- The bridge of a router's gantry, along which the cutting carriage runs; 500 a year.
- Fits between two end plates 1,000 mm apart. Each has six M5 clearance holes: two columns 20 mm apart, three rows at 20 mm pitch, centred on the beam.
- The carriage has eight V wheels, 11 mm wide with 45° flanks, in two rows above and two below. The rows are 20 mm apart, front to back.
- A 6 mm toothed belt lies along the top, under the rear wheels. Its anchors, the end stops and the switch strikers fasten along the beam with M5.
- Load: 59 N of carriage weight, and 50 N in any direction at a cutter 125 mm ahead of the beam's centre and up to 139 mm below it.
- Dust and chips.

Sideways bending settles the section. At mid-span 50 N bends a 20 x 60 extrusion by about 0.85 mm with pinned ends. A 40 x 60 one has a second moment of about 1.2 x 10⁵ mm⁴ that way, so it bends 50 x 1000³ / (48 x 70,000 x 1.2 x 10⁵) = 0.12 mm. Upright it is stiffer still, and the carriage's weight sags it about 0.07 mm.

I choose slotted 6063-T6, two cells deep and three high. Its paired top and bottom slots are 20 mm apart, as the wheel rows are, so the wheels run on the beam itself. The rear top slot shelters the belt, and the rear side slots take stops and strikers at any position.

Its six cores match the end plates' holes and are tapped M5, 16 deep, at both ends. The cutter's offset also twists the beam; that is still to be tested.

The model, in CadQuery:

```python
"""X beam, about its centre: its length lies along Z, its top faces +Y and its rear +X."""

import cadquery as cq

CORE = {2: 1.6, 3: 2.5, 4: 3.3, 5: 4.2, 6: 5.0}
CELL, CELL_R = 20, 1.5
MOUTH, THROAT, LIP = 9.2, 6.2, 1.8
POCKET_W, SLOT_FLOOR, SLOT_DEPTH = 11, 6, 6
END_THREAD = 16
RAIL_X = 487.5
WHEEL_W = 11
SPACER_L = 7
STAND_OFF = WHEEL_W / 2 + SPACER_L  # the end plates roll on the frame's rails, at RAIL_X each side; this is from such a wheel's middle to its end plate
BEAM_L = 2 * (RAIL_X + STAND_OFF)


def at(x, y, turn):
    """A place in the section, turned about Z."""
    return cq.Location(cq.Vector(x, y, 0), cq.Vector(0, 0, 1), turn)


def cells(cols, rows):
    return [(CELL * (i - (cols - 1) / 2), CELL * (j - (rows - 1) / 2)) for i in range(cols) for j in range(rows)]


def v_slot(cols, rows):
    """The section: a slot in each outer face of a cell, a core in its middle, voids between cells."""
    face, core = CELL / 2, CELL / 2 - SLOT_DEPTH
    knee = core + (POCKET_W - SLOT_FLOOR) / 2
    slot = [(MOUTH / 2, face), (THROAT / 2, face - (MOUTH - THROAT) / 2), (THROAT / 2, face - LIP), (POCKET_W / 2, face - LIP), (POCKET_W / 2, knee), (SLOT_FLOOR / 2, core)]
    slot += [(-a, b) for a, b in slot[::-1]]
    wall = POCKET_W / 2 + LIP
    quarter = [(face - core, SLOT_FLOOR / 2), (face - wall, wall - core + SLOT_FLOOR / 2), (face - wall, face - LIP)]
    half = [*quarter, *[(-x, y) for x, y in quarter[::-1]]]
    void = [*half, *[(-a, -b) for a, b in half]]

    right, top = CELL * (cols - 1) / 2, CELL * (rows - 1) / 2
    middles = cells(cols, rows)
    slots = [at(x, y, 0) for x, y in middles if y == top]
    slots += [at(x, y, 90) for x, y in middles if x == -right]
    slots += [at(x, y, 180) for x, y in middles if y == -top]
    slots += [at(x, y, 270) for x, y in middles if x == right]
    voids = [at(x, y, 90) for x, y in cells(cols, rows - 1)]
    voids += [at(x, y, 0) for x, y in cells(cols - 1, rows) if y]

    return (
        cq.Sketch()
        .rect(cols * CELL, rows * CELL)
        .vertices()
        .fillet(CELL_R)
        .reset()
        .push(slots)
        .polygon([*slot, slot[0]], mode="s")
        .reset()
        .push(voids)
        .polygon([*void, void[0]], mode="s")
        .reset()
        .push(cells(cols - 1, rows - 1))
        .rect(CELL - 2 * core + 1, CELL - 2 * core + 1, mode="s")
        .reset()
        .push(middles)
        .circle(CORE[5] / 2, mode="s")
        .reset()
    )


cols = 2
rows = 3
length = BEAM_L

result = (
    cq.Workplane("XY", origin=(0, 0, -length / 2))
    .placeSketch(v_slot(cols, rows))
    .extrude(length)
)
for end in (">Z", "<Z"):
    result = (
        result.faces(end)
        .workplane(origin=(0, 0, 0))
        .pushPoints(cells(cols, rows))
        .hole(5, END_THREAD)
    )
```
